Plastic jaws pull a framed panel inward by its rim. Two M8 screws clamp each jaw to a metal bar, and this part goes between the screw heads and the jaw.

- Jaw: acetal, outer face 60 wide × 95 high, 45 thick. Screws 30 mm apart on a level line, 73.5 mm above the jaw's foot.
- Screw heads: 13 mm across; the screws are 60 long and need at least 10 mm of thread in the bar.
- Load: the rim pushes the jaw's foot outward with 415 N, which adds about 0.9 kN to each screw.
- The clamp force, at least 2 kN a screw, must last although acetal creeps.
- Stay within the jaw's outline; no burrs, since hands come near.
- 160 a year, indoors.

Under its head alone a screw would press on about 70 mm² of acetal: 2 kN makes 29 MPa, and the plastic would creep until the screw was loose. One steel plate under both heads spreads the force.

It is 56 × 34 mm, which stays 2 mm inside the jaw's sides and 4.5 below its top. Less the two holes and the corners it bears on about 1,760 mm², so 4 kN gives an average of 2.3 MPa. Even so, squeezed acetal loses about half its force over the years. Each screw is therefore tightened to 5 kN, about 8 N m: the average starts at 5.7 MPa, and some 2.5 kN a screw lasts.

At 3 mm thick it leaves 60 − 45 − 3 = 12 mm of screw for the bar. Joining the two holes in one piece also keeps it from turning, which a pair of washers would not do.

Mild steel is enough. The plate is laser-cut with 9 mm holes and 4 mm corners, tumbled to take off the edges, and zinc plated.

The part in CadQuery (millimetres):

```python
"""Jaw plate, drawn lying flat: x runs across the jaw, y up it and z outward.

The origin is midway between the screws on the jaw's outer face, 73.5 above the jaw's foot.
"""

import cadquery as cq

CLEAR = {5: 5.5, 6: 6.6, 8: 9, 10: 11, 12: 13.5, 16: 17.5}
JAW_PLATE = (56, 34, 3)
SIDES = (-1, 1)


def plate(wide, high, thick, radius=4):
    return (
        cq.Workplane("XY")
        .box(wide, high, thick, centered=(True, True, False))
        .edges("|Z")
        .fillet(radius)
    )


JAW_BOLTS = [(s * 15, 0) for s in SIDES]

result = (
    plate(*JAW_PLATE)
    .faces(">Z")
    .workplane(origin=(0, 0, 0))
    .pushPoints(JAW_BOLTS)
    .hole(CLEAR[8])
)
```
